This is the upper platform of a rocking machine's frame, 300 a year. Take the centre as datum, x to the right and y to the rear. It is welded onto two tubes, 40 mm wide and 470 mm long, centred at x = ±250. On top stand two bearing stands at x = ±190, each with M10 screws at y = ±52.5, and two buffer posts at (-190, ±160). A reducer bracket, 110 mm wide, hangs below at x = -109, with M8 screws at y = -130 and -50; a jam pulls it with 2.5 kN. A motor of 139 mm diameter hangs through at x = 85 and swings to y = ±147. A 16 mm link rod passes at x = -68, reaching y = -158. A sheet cabinet screws down at (±226, ±120). A sensor bracket on top takes M5 screws at (-143, ±20), and the motor cable's M16 × 1.5 gland screws in at (-150, 115). Other cables pass at (-125, 70) and (200, -135); two saddles below hold those from the second hole, with M4 screws at (200, -98) and (189, 86).

One flat plate can hold every station of the tilt drive in one plane, so I use 12 mm S235, 544 × 360 mm, just wide enough to rest on the full width of both tubes.

A single window serves motor and link: 260 × 326 mm, centred at x = 42. It leaves 16 mm beside the swinging motor and 5 mm beside the link. Its left edge stops at x = -88, so the bracket's screws still have solid plate around them.

In a jam, the link's 2.5 kN acts 162 mm from the tube's inner face. The bracket sits toward the front, so I count only the plate within 45° of it, from the front edge to y = 86: 266 × 12 mm. That is 405,000 / 6,384 = 63 MPa, far below the 235 MPa at which S235 yields, and 12 mm also gives the M6 cabinet screws ample thread.

The outline and window are laser-cut. Screw and dowel holes are drilled in a jig after welding, because the welds would pull them out of place. Dowel holes fix the stands and bracket; two 25 mm holes pass cables.

CAD program (CadQuery, mm):

```python
"""Deck."""

import cadquery as cq

CLEAR = {4: 4.5, 5: 5.5, 6: 6.6, 8: 9.0, 10: 11.0}
DOWEL_D = 6
DOWEL_SLIP = 6.1  # in the piece that comes off its dowels
CABINET_SCREWS = [(x, y) for x in (-226, 226) for y in (-120, 120)]  # M6 threads for the sheet cabinet
FRAME_T = 12
DECK = (544, 360, 10)
DECK_WINDOW, DECK_WINDOW_X = (260, 326, 20), 42
CABLE_HOLES, CABLE_HOLE_D = [(-125, 70), (200, -135)], 25
DECK_GLAND_AT = (-150, 115)
SADDLES = [(200, -112), (189, 72)]
SADDLE_EAR = 14
PILLOW_X = 190
PILLOW_BOLTS = 105
STAND_DOWELS = 50
CRANK_Y = -90
BRACKET_X = -116
BRACKET_T = 14
BRACKET_SCREWS = 80
BRACKET_DOWELS = 30
BUFFER_Y = 160
SENSOR_BRACKET_X = -122
SENSOR_FOOT_SCREWS = (-21, 40)


def pair(span):
    return (-span / 2, span / 2)


STAND_SCREWS = [(x, y) for x in pair(2 * PILLOW_X) for y in pair(PILLOW_BOLTS)]
STAND_PINS = [(x, y) for x in pair(2 * PILLOW_X) for y in pair(STAND_DOWELS)]
BUFFER_POSTS = [(-PILLOW_X, y) for y in pair(2 * BUFFER_Y)]
HANGER_SCREWS = [(BRACKET_X + BRACKET_T / 2, CRANK_Y + y) for y in pair(BRACKET_SCREWS)]
HANGER_PINS = [(BRACKET_X + BRACKET_T / 2, CRANK_Y + y) for y in pair(BRACKET_DOWELS)]
SENSOR_SCREWS = [(SENSOR_BRACKET_X + SENSOR_FOOT_SCREWS[0], y) for y in pair(SENSOR_FOOT_SCREWS[1])]
SADDLE_SCREWS = [(x, y + SADDLE_EAR) for x, y in SADDLES]


def rounded_plate(length, width, radius):
    return cq.Workplane("XY").rect(length, width).extrude(FRAME_T).edges("|Z").fillet(radius)


piece = (
    rounded_plate(*DECK)
    .cut(rounded_plate(*DECK_WINDOW).translate((DECK_WINDOW_X, 0, 0)))
    .faces(">Z")
    .workplane(origin=(0, 0, 0))
    .pushPoints(CABLE_HOLES).hole(CABLE_HOLE_D)
    .pushPoints(STAND_SCREWS).hole(CLEAR[10])
    .pushPoints(BUFFER_POSTS + HANGER_SCREWS).hole(CLEAR[8])
    .pushPoints(STAND_PINS).hole(DOWEL_D)
    .pushPoints(HANGER_PINS).hole(DOWEL_SLIP)
    .pushPoints(SADDLE_SCREWS).hole(4)
    .pushPoints(CABINET_SCREWS).hole(6)
    .pushPoints(SENSOR_SCREWS).hole(5)
    .pushPoints([DECK_GLAND_AT]).hole(16)
)

result = piece
```
